This is the moving half of a small hinge on a robot's service door. Each door has two hinges, 315 mm apart. Measure from the pin's axis.
- The pin is 4 mm and fixed in the other half, which is 23.5 mm long and stands end to end with this one.
- The door's thin metal frame has its back face 20.6 mm inboard of the axis. It has two M4 threads, 14 mm back from the axis and 11 mm apart along it, reached from inside.
- Between axis and frame the part passes through a 9 mm gap between door and cover.
- With the door shut, the fixed jamb lies 4 mm inboard of the frame's back face. Whatever is behind the frame, screw heads included, must fit in that space.
- Someone leaning with 100 N on the open door's free edge, 475 mm out, puts 150 N across the pin.
- It gets wet, and the knuckle is seen. Yearly need: 1200.

The section is the same along the whole length: a knuckle, a blade through the gap and a foot behind the frame. So it is cut from an aluminium profile in 23.5 mm pieces, and only the holes remain to be made.

The blade is 3 mm thick, which leaves 3 mm of air on each side in the gap. 150 N at 20.6 mm bends it with 3100 N mm. Its section of 23.5 × 3² / 6 = 35 mm³ then sees 88 MPa, which 6063-T6 bears.

The 8 mm knuckle leaves about 2 mm round the pin. It is reamed 0.1 mm over the pin's 4 mm, so this half turns while the other holds. The foot is 3.6 mm thick, enough to countersink the M4 heads flush. That leaves 0.4 mm to the jamb, less the paint. Powder coating matches the leaf to the covers, with the bore masked.

The part in build123d (millimetres):

```python
"""Door leaf."""

from functools import cache
from build123d import *

X = Vector(1, 0, 0)
Z = Vector(0, 0, 1)


def rod(at, way, d, length, start=0.0):
    return Solid.make_cylinder(d / 2, length, Plane(Vector(at) + Vector(way).normalized() * start, z_dir=way))


CLEAR = {3: 3.4, 4: 4.5, 5: 5.5, 6: 6.6, 8: 9, 12: 13.5}


def seat(at, out, x=None):
    """A frame at a point, with its z along out."""
    return Location(Plane(at, x_dir=x, z_dir=out))


def pierce(holes):
    """Cuts holes, each a place, a diameter and a depth, out of the part that is being built."""
    if holes:
        add([place * rod((0, 0, 0), -Z, d, depth) for place, d, depth in holes], mode=Mode.SUBTRACT)


def bore(places, d, depth=30, frame=Location()):
    pierce([(frame.inverse() * place, d, depth) for place in places])


def rounded(points, radii):
    """A polygon with round corners."""
    with BuildSketch() as sketch:
        Polygon(*points, align=None)
        for point, r in zip(points, radii if isinstance(radii, list) else [radii] * len(points)):
            if r:
                fillet(sketch.vertices().sort_by_distance(point)[0], r)
    return sketch.face()


LINER_T = 1.5
HINGE_OUT = 19
LEAF = 23.5
KNUCKLE = 8
HINGE_PIN = 4
LEAF_FOOT = (24, 3.6)
HINGE_DEEP = HINGE_OUT + 0.1 + LINER_T  # from the axis to the back of the door's metal frame, the liner
LEAF_HOLES = [(14, z) for z in (-5.5, 5.5)]
LINER_SCREWS = [seat((-HINGE_DEEP - LEAF_FOOT[1], y, z), -X) for y, z in LEAF_HOLES]


def leaf_section(deep):
    wide, thick = LEAF_FOOT
    with BuildSketch() as sketch:
        add(rounded([(0, -1.5), (0, 1.5), (thick - deep, 1.5), (thick - deep, wide), (-deep, wide), (-deep, -1.5)], [0, 0, 1, 0, 0, 1]))
        Circle(KNUCKLE / 2)
    return sketch.face()


def leaf(deep, screws, pin):
    with BuildPart() as part:
        extrude(leaf_section(deep), LEAF / 2, both=True)
        Hole(pin / 2)
        bore(screws, CLEAR[4], LEAF_FOOT[1])
        add([place * Solid.make_cone(0, 4.5, 4.5, Plane((0, 0, -4.5))) for place in screws], mode=Mode.SUBTRACT)
    return part.part


@cache
def make_door_leaf():
    return leaf(HINGE_DEEP + LEAF_FOOT[1], LINER_SCREWS, HINGE_PIN + 0.1)


result = make_door_leaf()
```
